- Connects a hand crank's arm to its spindle, through the side of a machine's cover. The crank must come off before the cover can be lifted.
- Datum: outer end of the spindle; distances along its axis.
- Spindle: 8 mm thick, with an M4 thread in its end. A 3 mm cross pin, 12 mm long, sits 6.6 mm inboard.
- A pinion turns on the spindle up to 8.4 mm inboard.
- The cover has a 13 mm hole, and its outer face is 6.5 mm outboard.
- The arm is 4 mm thick with a 10 mm bore. Its inner face lies 20.5 mm outboard, where it swings clear of a knob and a fuse holder. Beside the bore a lug reaches 8 mm inboard from that face, hollowed to 14.7 mm diameter round the hub.
- Torque: 20 N at 44 mm, or 0.88 N m, in one direction.
- 300 a year, handled daily with oily fingers.

Torque should pass through a positive stop, and one screw should free the crank. So the hub's inner end has an open slot, 3.1 mm wide, that drops over the spindle's cross pin. An M4 countersunk screw through the hub pulls it against the spindle's end.

The pin presses on the hub's wall at about 5 mm radius: 0.88 N m / 10 mm = 88 N on each side.

Apart from the slot it is round, so it is turned, from free-cutting steel, and nickel-plated for the hands. The inner part is 12 mm thick and passes the cover's hole with 0.5 mm all round. It starts 0.2 mm from the pinion. Outside the cover it grows to 14.5 mm, a shoulder for the arm, and clears the arm's lug by 0.1 mm. The nose beyond is knurled to 10.08 mm and pressed into the arm's 10 mm bore, so that the arm can't slip.

CAD program (build123d, mm):

```python
"""Crank hub. Its axis is z, which points outboard; the spindle's outer end lies at z = 100.5."""

from functools import cache
from math import acos, sin, tan
from build123d import *

CRANK_ARM_X = 121
CRANK_SEAT = 10
CRANK_PIN_X = 93.9
SPINDLE_END_X = 100.5
CRANK_HUB_X = (92.3, 126)
KNURL_PRESS = 0.08
SHAFT_D = 8
X, Y, Z = (1, 0, 0), (0, 1, 0), (0, 0, 1)
LEFT = (-1, 0, 0)


def outline(*corners):
    """A closed sketch through corners (u, v) or (u, v, radius)."""
    turns = []
    for before, here, after in zip(corners[-1:] + corners[:-1], corners, corners[1:] + corners[:1]):
        p = Vector(*here[:2])
        if len(here) < 3 or here[2] <= 0:
            turns.append([p])
            continue
        a, b = (Vector(*before[:2]) - p).normalized(), (Vector(*after[:2]) - p).normalized()
        half = acos(a.dot(b)) / 2
        leg = here[2] / tan(half)
        turns.append([p + a * leg, p + (a + b).normalized() * here[2] * (1 / sin(half) - 1), p + b * leg])
    with BuildSketch() as sketch:
        with BuildLine():
            for turn, following in zip(turns, turns[1:] + turns[:1]):
                if len(turn) == 3:
                    ThreePointArc(*turn)
                if (turn[-1] - following[0]).length > 1e-6:
                    Line(turn[-1], following[0])
        make_face()
    return sketch.sketch


def oblong(u0, u1, v0, v1, r=0):
    return outline((u0, v0, r), (u1, v0, r), (u1, v1, r), (u0, v1, r))


def pad(profile, axis, start, end, mode=Mode.ADD):
    """Extrudes a sketch along an axis; its figures are (y, z) along X, (x, z) along Y and (x, y) along Z."""
    plane = {X: Plane.YZ.offset(start), Y: Plane.XZ.offset(-start), Z: Plane.XY.offset(start)}[axis]
    extrude(plane * profile, amount=end - start, dir=axis, mode=mode)


def pocket(profile, axis, start, end):
    pad(profile, axis, start, end, Mode.SUBTRACT)


def bosses(d, places, axis, start, end, mode=Mode.ADD):
    with BuildSketch() as sketch:
        with Locations(*[tuple(place[:2]) for place in places]):
            Circle(d / 2)
    pad(sketch.sketch, axis, start, end, mode)


def holes(d, places, axis=X, start=-300, end=300):
    bosses(d, places, axis, start, end, Mode.SUBTRACT)


def spin(*corners, place=Location(), mode=Mode.ADD):
    """Revolves corners (r, z) about the z axis of a place."""
    plane = Plane(place)
    revolve(place * (Plane.XZ * outline(*corners)), Axis(plane.origin, plane.z_dir), mode=mode)


def turned(start, *steps, bore=0, lead=0.3):
    """Steps (diameter, z of its end) along z, with a lead-in at both ends."""
    corners, z = [], start
    for d, end in steps:
        corners += [(d / 2, z), (d / 2, end)]
        z = end
    if lead:
        (r0, z0), (r1, z1) = corners[0], corners[-1]
        corners = [(r0 - lead, z0), (r0, z0 + lead), *corners[1:-1], (r1, z1 - lead), (r1 - lead, z1)]
    spin((bore / 2, start), *corners, (bore / 2, z))


def countersink(d, place):
    """For ISO 10642."""
    spin((0, 0), (1.12 * d, 0), (0, -1.12 * d), place=place, mode=Mode.SUBTRACT)


def at(x, y, z, way=Z, turn=0):
    """A place whose z axis points along way."""
    across = Y if way in (X, LEFT) else Z if way[0] and way[1] else X
    return Plane((x, y, z), x_dir=across, z_dir=way).location * Rot(0, 0, turn)


O = [(0, 0)]


@cache
def make_crank_hub():
    with BuildPart() as hub:
        turned(CRANK_HUB_X[0], (12, 112), (14.5, CRANK_ARM_X), (CRANK_SEAT + KNURL_PRESS, CRANK_HUB_X[1]), bore=4.5)
        holes(SHAFT_D + 0.05, O, Z, 80, SPINDLE_END_X)
        pocket(oblong(-1.55, 1.55, 80, CRANK_PIN_X + 2), X, -8, 8)  # takes the spindle's cross pin
        countersink(4, at(0, 0, CRANK_HUB_X[1]))
    return hub.part


result = make_crank_hub()
```
